Six joints in the lift of each pallet truck, so 1,200 a year, need the same removable pivot. It passes through two steel plates 9.5 mm thick and 20 mm apart, with holes of 20 to 20.24 mm, and through an eye centred between them; the hardest loaded eye is 16 mm wide and brings 19.9 kN, and the joints swing up to 20° either way. A fitter reaches one side only, in places with one hand through a hatch, and must be able to pull the part out again years later; the outer plate has an M6 thread 17 mm from the hole's axis.

Access from one side rules out a clip on the far end, so the head must do all the holding. The pin is turned in one piece from 42CrMo4 bar, bought at 30 HRC.

The shank is 19.95 mm, a slip fit that goes in by hand, and 41 mm long, 2 mm past the far plate. A 1.5 mm chamfer finds the holes. In double shear it sees 9,950 / 276 = 36 MPa, at the section that the puller thread's 6.8 mm drilling weakens. Bending between plate and eye gives 9.95 kN × 10.8 mm / 785 mm³ = 137 MPa, low for this steel.

The head is a flange 46 mm across and 4 mm thick. One M6 screw through it, 17 mm off the axis, stops the pin from sliding and from turning.

An M8 thread, 12 mm deep from the head's face, takes a rod that sets the pin and draws it out.

The part in CadQuery (millimetres):

```python
"""Link pin."""

import cadquery as cq

T10 = 9.53
CLEAR = {3: 3.4, 4: 4.5, 5: 5.5, 6: 6.6, 8: 9, 10: 11, 12: 13.5}  # clearance holes
RUN = 0.05
LEAD = 0.5
LUG_GAP = 20
PIN_HEAD = 4
LINK_PIN, LINK_FLANGE, LINK_SCREW, PULLER_TAP = (20, LUG_GAP + 2 * T10), 46, 17, (12, 17)  # a slip fit, held by one screw through its flange


def turned(*profile):
    """A body of revolution about z from (radius, z) corners."""
    return cq.Workplane("XZ").polyline(profile).close().revolve(360, (0, 0, 0), (0, 1, 0))


def make_link_pin():
    r, flange, end = (LINK_PIN[0] - RUN) / 2, LINK_FLANGE / 2, -LINK_PIN[1] - 2
    pin = turned(
        (0, PIN_HEAD),
        (flange - LEAD, PIN_HEAD),
        (flange, PIN_HEAD - LEAD),
        (flange, 0),
        (r, 0),
        (r, end + 1.5),
        (r - 1.5, end),
        (0, end),
    )
    return (
        pin.faces(">Z")
        .workplane(origin=(0, 0, PIN_HEAD))
        .pushPoints([(LINK_SCREW, 0)])
        .hole(CLEAR[6])
        .pushPoints([(0, 0)])
        .cboreHole(6.8, 8, PULLER_TAP[0], PULLER_TAP[1])  # M8, for the rod that sets and draws it
    )


result = make_link_pin()
```
